To drive a gearbox from a servo motor with a plain shaft, a removable sleeve must join the two. Stations count forward from the motor's mounting face. The motor shaft, 32 k6 without a key, ends at 58 mm. The gearbox's input shaft has an external spline, DIN 5480 25 x 1.25 x 18, and is to be engaged from 94 to 70 mm. The peak torque is 50 Nm in both directions, reversing often, and the speed is 3,000 rpm, so the sleeve must run in balance and must not creep on the shaft. The gearbox's bell leaves 90 mm diameter, with an opening at the side for a hex key. About 10,000 are made a year.

Without a key, friction has to carry the torque, so the sleeve clamps the shaft. It is turned from 42CrMo4 bar, which is sold quenched and tempered, bears the screw forces and can still be broached.

The clamp is a collar, 77 mm across and 18 wide, slit right through and closed by two M8 screws of class 10.9. At 35 Nm each pulls about 22 kN, and with friction of 0.12 the bore holds some 160 Nm, three times the peak. The screws point opposite ways on opposite sides, so the collar stays balanced.

The slit starts 25 mm from the nose, just behind the 24 mm spline. The spline thus sits in an unbroken ring, 49 mm across, and clamping hardly distorts it. At 50 Nm its flanks see only about 9 MPa.

A 26 mm relief behind the spline lets the broach run out. The 32.04 mm bore takes 32 mm of the shaft, and a 5 mm fillet joins neck and collar.

CAD program (CadQuery, mm):

```python
"""Coupling. z = 0 is its nose, at station 94, and z runs toward the motor; names ending in _X count forward stations as negative."""

import math
import cadquery as cq

FRAME = 155
TAP_DRILL = {2.5: 2.05, 4: 3.3, 5: 4.2, 8: 6.8, 12: 10.2}
CLEARANCE = {2.5: 2.9, 3: 3.4, 4: 4.5, 5: 5.5, 8: 9}
DRILL_POINT = 140
SHAFT_END_D = 32
SHAFT_END_X = -58
COUPLING_X = -94
COUPLING_LENGTH = 68
NECK_D, COLLAR_D, COLLAR_W, COLLAR_FILLET, COUPLING_CHAMFER = 49, 77, 18, 5, 0.8
COUPLING_BORE, SPLINE_RELIEF_D, SPLINE_LENGTH = SHAFT_END_D + 0.04, 26, 24
SPLINE_TEETH, SPLINE_MODULE, SPLINE_ANGLE, SPLINE_MINOR, SPLINE_MAJOR = 18, 1.25, 30, 22.5, 25.2
SPLINE_SPACE = 2.66  # on the pitch circle; 9H allows 2.64 to 2.68
SLIT_W, SLIT_Z = 1.6, 25
CLAMP_OFFSET, CLAMP_SEAT, CLAMP_POCKET = 29, 8, 15
CLAMP_THREAD = (8, 22.5, 25.5)
CLAMP_Z = COUPLING_LENGTH - COLLAR_W / 2


def polar(radius, degrees):
    return radius * math.cos(math.radians(degrees)), radius * math.sin(math.radians(degrees))


def rise(length, degrees):
    return length * math.tan(math.radians(degrees))


def spline_flank():
    """Points of the involute on one side of a tooth space, from just inside the bore to the root."""
    pitch, angle = SPLINE_MODULE * SPLINE_TEETH / 2, math.radians(SPLINE_ANGLE)
    start, end, points = SPLINE_MINOR / 2 - 0.1, SPLINE_MAJOR / 2, []
    for k in range(5):
        radius = start + (end - start) * k / 4
        lean = math.acos(pitch * math.cos(angle) / radius)
        points.append(polar(radius, math.degrees(SPLINE_SPACE / 2 / pitch + math.tan(angle) - angle - math.tan(lean) + lean)))
    return points


def spline_space():
    flank = spline_flank()
    opposite = [(x, -y) for x, y in reversed(flank)]
    return (
        cq.Workplane("XY")
        .spline(flank)
        .lineTo(*opposite[0])
        .spline(opposite[1:], includeCurrent=True)
        .close()
        .extrude(SPLINE_LENGTH)
    )


def clamp_hole():
    """The hole for a clamp screw, down from z = 0: clearance as far as the slit, then thread, then the drill's point."""
    size, thread, depth = CLAMP_THREAD
    clear, tap, drill = CLEARANCE[size] / 2, size / 2, TAP_DRILL[size] / 2
    return (
        cq.Workplane("XZ")
        .polyline([
            (0, 0), (clear, 0), (clear, -CLAMP_SEAT), (tap, -CLAMP_SEAT), (tap, -thread),
            (drill, -thread), (drill, -depth), (0, -depth - rise(drill, 90 - DRILL_POINT / 2)),
        ])
        .close()
        .revolve(360, (0, 0, 0), (0, 1, 0))
    )


def clamp_seats():
    """Where the two clamp screws bear, on opposite sides so that the collar runs in balance."""
    return [
        cq.Plane(origin=(-side * CLAMP_SEAT, side * CLAMP_OFFSET, CLAMP_Z), xDir=(0, side, 0), normal=(-side, 0, 0))
        for side in (1, -1)
    ]


neck, collar, bore, edge = NECK_D / 2, COLLAR_D / 2, COUPLING_BORE / 2, COUPLING_CHAMFER
shoulder, floor, end = COUPLING_LENGTH - COLLAR_W, SHAFT_END_X - COUPLING_X, COUPLING_LENGTH
inside = [(bore + edge, end), (bore, end - edge), (bore, floor), (SPLINE_RELIEF_D / 2, floor), (SPLINE_RELIEF_D / 2, SPLINE_LENGTH), (SPLINE_MINOR / 2, SPLINE_LENGTH), (SPLINE_MINOR / 2, 1), (SPLINE_RELIEF_D / 2, 0)]

coupling = (
    cq.Workplane("XZ")
    .moveTo(neck - edge, 0)
    .lineTo(neck, edge)
    .lineTo(neck, shoulder - COLLAR_FILLET)
    .tangentArcPoint((neck + COLLAR_FILLET, shoulder), relative=False)
    .lineTo(collar - edge, shoulder)
    .lineTo(collar, shoulder + edge)
    .lineTo(collar, end - edge)
    .lineTo(collar - edge, end)
    .polyline(inside, includeCurrent=True)
    .close()
    .revolve(360, (0, 0, 0), (0, 1, 0))
)

space = spline_space().val()
spaces = (
    cq.Workplane("XY")
    .polarArray(0, 0, 360, SPLINE_TEETH)
    .eachpoint(lambda loc: space.moved(loc), combine=False)
)
coupling = coupling.cut(spaces)

slit = cq.Workplane("XY", origin=(0, 0, SLIT_Z)).box(SLIT_W, FRAME, COUPLING_LENGTH, centered=(True, True, False))
coupling = coupling.cut(slit)

for seat in clamp_seats():
    pocket = cq.Workplane(seat).center(CLAMP_POCKET / 2, 0).slot2D(2 * CLAMP_POCKET, CLAMP_POCKET).extrude(collar)
    hole = cq.Workplane(obj=clamp_hole().val().moved(cq.Location(seat)))
    coupling = coupling.cut(pocket).cut(hole)

result = coupling
```
